- The wings of a drone carry booms with lift rotors. A round tube takes the wings' bending but lets them pitch. This part, behind the tube, stops that and hands the load to the fuselage.
- Datum: the aircraft's centre plane; distances run outward on both sides.
- Two plywood side plates, 4 mm thick, have their middles at 73 mm. Their openings can be cut to suit.
- Shells and wing fairings have 16 mm round holes on the same axis, and the part must not touch them. It goes in from one side.
- Each wing has an aluminium tube of 10.2 mm bore that begins at 140 mm. An M4 lock screw enters it from above at 155 mm, through a 4.5 mm hole.
- Load: up to 460 N, up or down, on each tube.
- The wings come off for service. Damp air reaches the part.
- One for each aircraft, 100 a year.

The load enters halfway along the pin, 155 mm out, and the plate's outer face is at 75. That bends the bar with 460 N × 80 mm = 37 N m. A plain 10 mm bar that fits the wing tubes would see 375 MPa and yield.

So the middle is thicker: a hexagon 13 mm across flats, at 161 MPa. It measures 15 mm across corners and still passes the 16 mm holes. Its flats also key it in the side plates, so the cross threads stay upright.

Under full load, though, an aluminium bar that stays hexagonal up to the tubes touches those holes. With both tubes pushed the same way, it slopes at the plates by 460 N × 82 mm × 73 mm / (69 GPa × 1718 mm⁴) = 0.023. At the fairings' outer ends, 66 mm further out, that makes 1.5 mm, and the bend of the overhang adds 0.5 mm: 2 mm in all, where the gap is 0.5 mm. The same bar in steel still bends 0.7 mm.

So the bar is stainless steel 304, and from 80 mm outward it is turned to a round neck of 12 mm, which has a gap of 2 mm. The slope at the plates falls to 460 N × 82 mm × 73 mm / (193 GPa × 1718 mm⁴) = 0.0083. At the fairings' outer ends that makes 0.55 mm, and the bend of the overhang adds 0.3 mm: less than 0.9 mm in all, so over 1 mm stays free. In aluminium the necked bar would bend 2.3 mm and touch.

The neck carries 460 N × 75 mm = 34.5 N m, or 203 MPa. Annealed 304 can yield at about that, so the stock is ordered cold-drawn, with a yield strength of at least 350 MPa. The bar weighs about 330 g, some 200 g more than the aluminium hexagon. In damp air, steel makes the aluminium tubes corrode where they touch, so the pins are thinly greased, clear of their threads, each time the wings go on.

The stock is hexagon bar, sawn to 340 mm. Both ends are turned to 10 mm pins that reach 30 mm into the tubes, with 1 mm chamfers to find the bore. The necks stop 0.5 mm short of each tube. An M4 thread goes across each pin, 15 mm from its tip, for the lock screw. Both are tapped in one jig, so they line up with each other.

CAD program (build123d, mm):

```python
"""Rear joiner. A stainless hexagon bar through both side plates, which carry the wings' pitching moment; outside them it is necked, and each end is a pin with a thread for its lock screw."""

from build123d import *

SEAM = 0.5
ROOT = 140
PIN_D = 10
PIN_IN = 30
LOCK_IN = 15
REAR_JOINER = 13
NECK_D, NECK_FROM = 12, 80  # room to bend in the holes of shells and fairings

with BuildPart() as bar:
    Cylinder(PIN_D / 2, 2 * (ROOT + PIN_IN))
    chamfer(bar.edges().filter_by(GeomType.CIRCLE), 1)
    with BuildSketch():
        RegularPolygon(REAR_JOINER / 2, 6, major_radius=False)
    extrude(amount=NECK_FROM, both=True)
    Cylinder(NECK_D / 2, 2 * (ROOT - SEAM))
    with Locations((0, 0, -ROOT - LOCK_IN), (0, 0, ROOT + LOCK_IN)):
        Cylinder(2, 2 * PIN_D, rotation=(90, 0, 0), mode=Mode.SUBTRACT)

result = bar.part
```
